In two fingers of a robot hand the end joint has no drive of its own: a 0.5 mm cord from the first link passes this idler at the middle joint and another of 3.6 mm pitch radius at the end joint, and must bend the end joint by 90° while the middle one bends by 110°. It turns on a fixed 3.5 mm steel sleeve, in a 1.7 mm space between a ring magnet and the joint's ear, with up to 95 N in the cord on its back and 106 N in a second one, a flexor, on its front, and half as much again for seconds; either may come in 14° out of plane. The joint is greased but not sealed, the cord should see no less than eight of its own diameters, and we need 100 a year.

The ratio gives the size: 3.6 x 90 / 110 = 2.95 mm of pitch radius. The groove's floor is then 5.4 mm across, almost eleven cord diameters.

I turn it from phosphor bronze, reamed and parted in one chucking, so that groove and bore are concentric. The bore of 3.56 mm gives 0.06 mm of play on the sleeve and leaves 0.9 mm of metal under the groove. At 1.6 mm wide it has 0.1 mm to spare in its space.

The two cords wrap it from opposite sides and push against each other, so the worst case is both runs of the stronger one: 212 N, or 212 / (3.5 x 1.6) = 38 MPa, which greased bronze bears in slow rocking. For seconds it is 318 N, or 57 MPa. That is too much to rock under for long, but a grip squeezed so hard hardly moves, and at rest the bronze bears about 120 MPa.

The groove is a vee, 0.4 mm wide at the floor and 1.2 mm at the rim, so a slanting cord leans on a flank and not on an edge. Tumbling smooths it.

The model, in CadQuery:

```python
"""Coupling idler."""

import cadquery as cq

CORD_D = 0.5
COUPLING_ARM = 2.95
COUPLING_RIM = COUPLING_ARM + 0.3
SMALL_IDLER_W = 1.6
IDLER_PLAY = 0.06
IDLER_GROOVE = (0.4, 1.2)  # floor and mouth: the vee takes a cord 17 degrees out of its plane, and none comes in at more than 14
SMALL_SLEEVE = 3.5


def turned(profile):
    """A body of revolution about z, from (radius, z) corners."""
    return cq.Workplane("XZ").polyline(profile).close().revolve(360, (0, 0), (0, 1))


arm = COUPLING_ARM
rim = COUPLING_RIM
journal = SMALL_SLEEVE
width = SMALL_IDLER_W

floor, bore, side = arm - CORD_D / 2, (journal + IDLER_PLAY) / 2, width / 2
half = [(bore, side), (rim, side), (rim, IDLER_GROOVE[1] / 2), (floor, IDLER_GROOVE[0] / 2)]

result = turned([*half, *[(r, -z) for r, z in reversed(half)]])
```
